We need the forearm of a 200 kg robot, 200 a year. It carries the wrist and the motor that tilts it. Datum: the wrist centre, y to the rear, x along the tilt axis.

- Rear: a turning band with its face at y = 880, spigot 230 x 5 mm, eight M12 in four pairs on a 280 mm circle, and a 10 mm dowel at the top of that circle.
- Front: the tilt reducer's carrier, 160 mm across, face at x = -205, twelve M10 on a 126 mm circle, and a 10 mm dowel 67 mm below the axis. The carrier is fixed to the forearm, and the reducer's case turns with the wrist. Its bearings carry the wrist alone.
- The tilt motor is 130 mm square and 245 long. It drives the reducer by a toothed belt, 20 mm wide, at 300 mm centres, which must be tensioned and kept covered. The reducer's input shaft runs in two 6005 bearings in the forearm, with a 35 x 52 x 7 mm seal against the reducer's grease.
- The wrist's other motor sweeps a 200 mm radius about the tilt axis; with its plug it spans x = -70 to 100.
- The bar of the wrist cables' clamp takes two M6 on a face at x = 112, y = 498.
- Load: 200 kg at 275 mm ahead of the wrist centre, plus a 50 kg wrist.
- Low mass matters, as it hangs far from the shoulder.

The load is modest and the lever long, so this is a hollow A356 sand casting with milled seats. A cone tapers from 160 mm radius at the rear to 100 at the fork. Ahead of the rear screws' recesses its wall is about 13 mm at the thinnest, 560 to 580 mm behind the wrist. There the load gives some 1,930 N·m, or 5 MPa at rest, so stiffness rules and not strength.

Since the reducer's bearings carry the wrist, one cheek is enough. It runs from x = -201 to -280: a 35 mm web bears the reducer, and a 40 mm deep room outside it takes the belt under a bolted cover.

The motor lies across the fork behind the wrist and passes through a window in the belt room's floor. Threads round the window take an adjustable motor plate. The fork's rim sweeps back from the cheek, clear of the swinging motor.

Side-milled seats give the eight rear screws flat faces on the cone's flank.

CAD program (build123d, mm):

```python
"""Forearm. A4 is the axis of the turning band, A5 the wrist's tilt axis."""

import math
from functools import cache
from typing import NamedTuple
from build123d import *

FOREARM_LENGTH = 1225
STOCK = 4  # on machined faces of castings
ROOT = 6  # fillet at the foot of cast ribs and bosses
LEAD = 1  # lead-in chamfer of seats and spigots
PRESS = 0.04  # a bearing's seat is smaller than its ring by half of this
TOOLING_HOLE = 9  # holds a casting on the machine's fixture
PORT_THREAD = (10, 1)  # of the screw plugs
DOWEL_LENGTH = 20
DOWEL_CLEAR = 10.3
ZERO_NOTCH = 8
METRIC = {3: (0.5, 2.5, 3.4, 5.5, 2.5, 6.5), 4: (0.7, 3.3, 4.5, 7, 3, 8), 5: (0.8, 4.2, 5.5, 8.5, 4, 10), 6: (1, 5, 6.6, 10, 5, 11), 8: (1.25, 6.8, 9, 13, 6, 14),
          10: (1.5, 8.5, 11, 16, 8, 17), 12: (1.75, 10.2, 13.5, 18, 10, 20), 16: (2, 14, 17.5, 24, 14, 26), 20: (2.5, 17.5, 22, 30, 17, 33)}
PITCH, TAP_DRILL, CLEAR, HEAD, HEX_KEY, SINK = ({d: row[k] for d, row in METRIC.items()} for k in range(6))


def polar(r, angle):
    return r * math.cos(math.radians(angle)), r * math.sin(math.radians(angle))


def ring(circle, count, start=0):
    return tuple(polar(circle / 2, start + 360 * k / count) for k in range(count))


def groups(circle, middles, count, step):
    """Holes on a circle, in groups about the middle angles."""
    return tuple(polar(circle / 2, middle + (k - (count - 1) / 2) * step) for middle in middles for k in range(count))


class Reducer(NamedTuple):
    """Cycloidal reducer. z = 0 is the face of the case flange that bears on the housing; the carrier looks toward +z."""
    flange: float
    spigot: float
    carrier: float
    back: float  # length of the spigot
    thick: float  # of the flange
    face: float  # z of the carrier's face
    bore: float
    pinion: float
    spur: float  # width of the spur gears, one on each crank
    screw: int
    sunk: float  # depth of the case screws' counterbores
    case_holes: tuple
    carrier_holes: tuple  # (thread, places)
    face_ring: float  # bore of the O-ring on the carrier's face, inside the screws
    dowel: tuple
    cranks: tuple = (90, 210, 330)


THIRDS = (30, 150, 270)
A5_REDUCER = Reducer(221, 186, 160, 18, 24, 52, 40, 22, 10, 8, 9, ring(204, 16), ((10, groups(126, THIRDS, 4, 22)),), 100, polar(67, 90))  # RV-125N frame
A4_CASE_Y = -260
BAND_D, BAND_LENGTH, BAND_PILOT = 330, 85, 230
CONE_HOLES, CONE_DOWEL = groups(280, (0, 90, 180, 270), 2, 30), (0, 140)
CONE_END = FOREARM_LENGTH + A4_CASE_Y - BAND_LENGTH
CONE = ((160, CONE_END - 20), (113, 665), (100, 455))  # one arc: radius, y
CONE_HOLLOW = ((85, 400), (85, 520), (96, 660), (113, 760), (107, CONE_END - 60), (107, CONE_END + 10))
CONE_FLANGE, SCALLOP_R = 30, 16  # under and round the screws' heads
FORK_R, FORK_WALL, FORK_FRONT, FORK_BACK, FORK_NEAR = 122, 30, 270, 383, 102
CHEEK_OUTER = -280
CHEEK_INNER = -201
BELT_FLOOR = -240
BELT_ROOM = 320
BELT_ROOM_R = 107
BELT_CENTRES = 299.73
SLIDE_HOLES = tuple((u, v) for u in (-32, 32) for v in (-83, 83))
SLIDE_ENDS = (-84, 117)


def right(x, y=0, z=0):
    return Plane((x, y, z), x_dir=(0, 1, 0), z_dir=(1, 0, 0))


def left(x, y=0, z=0):
    return Plane((x, y, z), x_dir=(0, 1, 0), z_dir=(-1, 0, 0))


def front(y, x=0, z=0):
    return Plane((x, y, z), x_dir=(1, 0, 0), z_dir=(0, -1, 0))


def back(y, x=0, z=0):
    return Plane((x, y, z), x_dir=(1, 0, 0), z_dir=(0, 1, 0))


def up(z, x=0, y=0):
    return Plane((x, y, z), x_dir=(1, 0, 0), z_dir=(0, 0, 1))


def flipped(plane):
    return Plane(plane.origin, x_dir=plane.x_dir, z_dir=-plane.z_dir)


def shifted(plane, u=0, v=0, turn=0):
    """The plane with its origin at u, v, turned about its normal."""
    c, s = polar(1, turn)
    return Plane(plane.origin + plane.x_dir * u + plane.y_dir * v, x_dir=plane.x_dir * c + plane.y_dir * s, z_dir=plane.z_dir)


def radial(plane, r, angle, height=0):
    """A plane on a drum of radius r about the plane's normal, looking outward."""
    at_angle = shifted(plane, turn=angle).offset(height)
    return Plane(at_angle.origin + at_angle.x_dir * r, x_dir=plane.z_dir, z_dir=at_angle.x_dir)


def outline(*corners, bevel=False):
    """A face through corners (u, v) or (u, v, radius); with bevel, each rounding is its chord."""
    points, runs = [Vector(c[0], c[1]) for c in corners], []
    for k, (corner, p) in enumerate(zip(corners, points)):
        if len(corner) == 2:
            runs.append((p,))
            continue
        a, b = (points[k - 1] - p).normalized(), (points[(k + 1) % len(points)] - p).normalized()
        half, r = math.acos(a.dot(b)) / 2, corner[2]
        runs.append((p + a * (r / math.tan(half)), p + (a + b).normalized() * (r / math.sin(half) - r), p + b * (r / math.tan(half))))
    edges = []
    for before, run in zip(runs[-1:] + runs, runs):
        if (run[0] - before[-1]).length > 1e-6:
            edges.append(Edge.make_line(before[-1], run[0]))
        if len(run) == 3:
            edges.append(Edge.make_line(run[0], run[2]) if bevel else Edge.make_three_point_arc(*run))
    face = Face(Wire(edges))
    return face if face.normal_at().Z > 0 else -face


def oblong(u0, u1, v0, v1, r=0):
    return outline(*[(u, v, r) if r else (u, v) for u, v in ((u0, v0), (u1, v0), (u1, v1), (u0, v1))])


def centred(width, height, r=0):
    return oblong(-width / 2, width / 2, -height / 2, height / 2, r)


def stadium(u0, u1, r):
    return oblong(u0 - r, u1 + r, -r, r, r)


def pad(plane, sketch, amount, mode=Mode.ADD, edge=0, draft=0):
    """Extrudes a sketch from a plane, in the part that is being built; edge rounds the far rim, and draft narrows it."""
    faces = sketch if isinstance(sketch, list) else sketch.faces()
    if not edge and not draft:
        return extrude([plane * f for f in faces], amount=abs(amount), dir=plane.z_dir * math.copysign(1, amount), mode=mode)
    solids = [Solid.extrude(f, (0, 0, amount)) for f in faces]
    solids = [plane * (s.draft(s.faces().sort_by(Axis.Z)[1:-1], Plane.XY, math.copysign(draft, amount)) if draft else s) for s in solids]
    return add([s.fillet(edge, s.faces().sort_by(Axis(plane.origin, plane.z_dir * amount))[-1].edges()) if edge else s for s in solids], mode=mode)


def pocket(plane, sketch, amount, edge=0, draft=0):
    return pad(plane, sketch, amount, Mode.SUBTRACT, edge, draft)


def spin(plane, profile, mode=Mode.ADD, bevel=False):
    """Revolves corners (radius, height) about a plane's normal, in the part that is being built."""
    section = Plane(plane.origin, x_dir=plane.x_dir, z_dir=-plane.y_dir) * outline(*profile, bevel=bevel)
    return revolve(section, Axis(plane.origin, plane.z_dir), mode=mode)


def blend(casting, radius=ROOT):
    """Rounds the inside corners where the last feature meets a casting."""
    rims = [(face, set(face.edges())) for face in casting.faces()]

    def hollow(edge):
        sides = [face.normal_at(edge @ 0.5) for face, rim in rims if edge in rim]
        return len(sides) == 2 and sides[0].dot(sides[1]) < 0.98 and casting.part.is_inside(edge @ 0.5 + (sides[0] - sides[1]).normalized() * 0.3)

    fillet(casting.edges(Select.NEW).filter_by(hollow), radius)


class Recess(NamedTuple):
    """A milled face or seat. The plane lies at its mouth and looks out of the metal; size is a diameter or (width, height, radius)."""
    name: str
    plane: Plane
    size: object
    depth: float
    fit: bool = False  # finished to size, with a lead-in
    through: bool = False
    island: float = 0  # a spigot that is left standing

    def solids(self):
        if isinstance(self.size, tuple):
            return [Solid.extrude(self.plane * centred(*self.size), self.plane.z_dir * -self.depth)]
        r = self.size / 2
        mouth = [(r + LEAD, 0), (r, -LEAD)] if self.fit else [(r, 0)]
        middle = [(self.island / 2, -self.depth), (self.island / 2, 0)]
        return [self.plane * Solid.revolve(Plane.XZ * outline(*middle, *mouth, (r, -self.depth)), 360, Axis.Z)]


class Holes(NamedTuple):
    """Drilled holes. The plane lies at their mouths; thread is (diameter, pitch, depth), sink (diameter, depth)."""
    name: str
    plane: Plane
    places: tuple
    d: float
    depth: float
    through: bool = True
    thread: tuple = None
    sink: tuple = None
    cone: float = 0  # of a sink that a twist drill leaves
    reamed: bool = False

    def solids(self):
        steps = [s for s in (self.sink, self.thread and self.thread[::2], (self.d, self.depth)) if s]
        profile, z = [(0, 0)], 0
        for d, depth in steps:
            if depth > z:
                profile, z = profile + [(d / 2, -z - self.cone * (z > 0)), (d / 2, -depth)], depth
        hole = Solid.revolve(Plane.XZ * outline(*profile, (0, -z)), 360, Axis.Z)
        return [shifted(self.plane, *p) * hole for p in self.places]


CENTRE = ((0, 0),)


def facing(name, plane, size):
    return Recess(name, plane.offset(STOCK + 1), size, STOCK + 1)


def tapped(name, plane, places, d, grip, through=False):
    """Threads for screws that reach grip deep, or through a wall of that thickness."""
    thread = grip if through else math.ceil(grip + 1.5 * PITCH[d])
    return Holes(name, plane, places, TAP_DRILL[d], thread if through else math.ceil(thread + 2 * PITCH[d]), through, (d, PITCH[d], thread))


def grease_port(plane, places, wall, name="grease port"):
    """For a taper plug of DIN 906."""
    return Holes(name, plane, places, 9, wall, True, (*PORT_THREAD, wall if wall < 17 else 12))


def tooling(plane, places, depth, sunk=0, sink=16):
    return Holes("tooling holes", plane, places, TOOLING_HOLE, depth, sink=(sink, sunk) if sunk else None, cone=0.3 * (sink - TOOLING_HOLE))


def zero_notch(axis, rim, r, angle):
    """Milled into a rim from radius r outward, in the set-up that makes the joint's seat."""
    return Recess(f"{axis} zero notch", shifted(rim, *polar(r + 11, angle), turn=angle), (22, ZERO_NOTCH, 3), 5)


def dowel_hole(face, place):
    """In the link that lies on a face with a dowel."""
    return Holes("dowel hole", flipped(shifted(face, *place)), CENTRE, DOWEL_CLEAR, DOWEL_LENGTH / 2 + 2, through=False)


def carrier_pilot(axis, case, reducer):
    """Pilot and dowel hole of the link that is bolted to a carrier; case is the reducer's own plane."""
    face = case.offset(reducer.face)
    return [Recess(f"{axis} carrier pilot", flipped(face).offset(4), reducer.carrier, 4, fit=True), dowel_hole(face, reducer.dowel)]


def carrier_seat(axis, case, reducer, web):
    return [*carrier_pilot(axis, case, reducer), *[Holes(f"{axis} carrier screws", case.offset(reducer.face + web), places, CLEAR[d], web) for d, places in reducer.carrier_holes]]


def machine(cuts):
    """Takes the machined features off the part that is being built."""
    if cuts:
        add([solid for cut in cuts for solid in cut.solids()], mode=Mode.SUBTRACT)


A5_CASE = left(CHEEK_INNER - 4 + A5_REDUCER.face)
A5_SEAT = left(BELT_FLOOR, BELT_CENTRES)
A5_WEB = CHEEK_INNER - 4 - BELT_FLOOR
BEARING_SEAT = 47 - PRESS / 2  # grips a 6005 bearing
COVER_R = (FORK_R + BELT_ROOM_R) / 2
COVER_HOLES = ((-COVER_R, 0), (BELT_ROOM + COVER_R, 0), *[(u, v) for u in (0, BELT_ROOM / 2, BELT_ROOM) for v in (-COVER_R, COVER_R)])
TENSIONER, TENSIONER_HOLES = left(BELT_FLOOR, BELT_CENTRES + SLIDE_ENDS[0] - 18), ((0, -15), (0, 15))
CLIP_PAD, CLIP_HOLES = shifted(right(112, 498, -6), turn=90), ((-18, 0), (8, 0))
SCREW_SEATS = [shifted(shifted(radial(front(CONE_END), 163, angle, CONE_FLANGE + 15), turn=90), side * CONE_HOLES[0][1]) for angle in (0, 90, 180, 270) for side in (-1, 1)]
CHEEK_HOLES = ((150, -60), (150, 60))  # for the fixture; plugs shut them afterwards
FOREARM_CUTS = [
    tooling(left(BELT_FLOOR - STOCK - 1), CHEEK_HOLES, 80, sunk=12),
    facing("cover face", left(CHEEK_OUTER, BELT_ROOM / 2), (BELT_ROOM + 2 * FORK_R + 6, 2 * FORK_R + 6, FORK_R + 3)),
    facing("belt room floor", left(BELT_FLOOR, BELT_ROOM / 2), (BELT_ROOM + 2 * BELT_ROOM_R - 6, 2 * BELT_ROOM_R - 6, BELT_ROOM_R - 3)),
    Recess("outer bearing seat", left(BELT_FLOOR), BEARING_SEAT, 12, fit=True),
    facing("cheek face", right(CHEEK_INNER), 2 * FORK_R + 6),
    zero_notch("A5", right(CHEEK_INNER), 108, 90),
    *carrier_seat("A5", A5_CASE, A5_REDUCER, A5_WEB),
    Recess("A5 seal seat", right(CHEEK_INNER - 4), 52, 8, fit=True),
    Recess("inner bearing seat", right(CHEEK_INNER - 12), BEARING_SEAT, 12, fit=True),
    Recess("shaft bore", right(CHEEK_INNER - 24), 41, 3, through=True),
    tapped("cover screws", left(CHEEK_OUTER), COVER_HOLES, 5, 10),
    tapped("slide screws", A5_SEAT, SLIDE_HOLES, 8, 15, through=True),
    tapped("tensioner screws", TENSIONER, TENSIONER_HOLES, 6, 15, through=True),
    grease_port(left(BELT_FLOOR + 8), CHEEK_HOLES, 20, "plug threads"),
    facing("A4 face", back(CONE_END), BAND_D + 6),
    Recess("A4 pilot", back(CONE_END), BAND_PILOT, 6, fit=True),
    Holes("forearm screws", back(CONE_END), CONE_HOLES, CLEAR[12], CONE_FLANGE),
    *[Recess("screw seat", seat, (2 * SCALLOP_R + 4, 30, 6), 42) for seat in SCREW_SEATS],  # milled from the side, so their floors are flat
    dowel_hole(front(CONE_END), CONE_DOWEL),
    tapped("clip screws", CLIP_PAD, CLIP_HOLES, 6, 12)]


@cache
def forearm_casting():
    inside = FORK_R - FORK_WALL
    with BuildPart() as fork:
        pad(right(CHEEK_INNER), stadium(FORK_FRONT, BELT_ROOM, FORK_R), 130)
        pad(right(FORK_NEAR + 10), stadium(FORK_FRONT, FORK_BACK, FORK_R), -2 * FORK_NEAR - 16)
        blend(fork)
        # the rim sweeps back from the cheek, clear of the swing of the wrist's other motor
        pad(up(-150), outline((-250, 100), (-188, 100), (-165, 200, 120), (-50, 320, 400), (FORK_NEAR, 420, 80), (FORK_NEAR, 520), (-250, 520)), 300, Mode.INTERSECT)
    with BuildPart() as forearm:
        with BuildSketch():
            with BuildLine():
                ThreePointArc(*CONE)
                Polyline(CONE[-1], (0, CONE[-1][1]), (0, CONE_END + STOCK), (163, CONE_END + STOCK), (163, CONE_END - 16), CONE[0])
            make_face()
        revolve(axis=Axis.Y)
        add(fork.part)
        pad(right(CHEEK_OUTER - STOCK), stadium(0, BELT_ROOM, FORK_R), CHEEK_INNER - CHEEK_OUTER + 2 * STOCK)
        blend(forearm)
        pad(CLIP_PAD, oblong(-32, 22, -20, 20, 6), -24)
        blend(forearm)
        pocket(right(BELT_FLOOR + 15), stadium(FORK_FRONT, BELT_ROOM, inside), 400)
        pocket(right(FORK_NEAR + 20), stadium(FORK_FRONT, FORK_BACK, inside), -FORK_NEAR - 108)
        spin(back(0), [(0, CONE_HOLLOW[0][1]), *CONE_HOLLOW, (0, CONE_HOLLOW[-1][1])], Mode.SUBTRACT)
        scallops = [Location((u, v), math.degrees(math.atan2(v, u))) * stadium(1, 30, SCALLOP_R) for u, v in CONE_HOLES]  # for the screws' heads
        pocket(back(CONE_END - CONE_FLANGE - STOCK), scallops, -140)
        pocket(left(BELT_FLOOR - STOCK), stadium(0, BELT_ROOM, BELT_ROOM_R), 60)
        pocket(A5_SEAT.offset(10), outline((-76, -72, 12), (76, -72, 12), (108, -20, 12), (108, 20, 12), (76, 72, 12), (-76, 72, 12)), -30)  # the motor's window
    return forearm.part


with BuildPart() as forearm:
    add(forearm_casting())
    machine(FOREARM_CUTS)

result = forearm.part
```
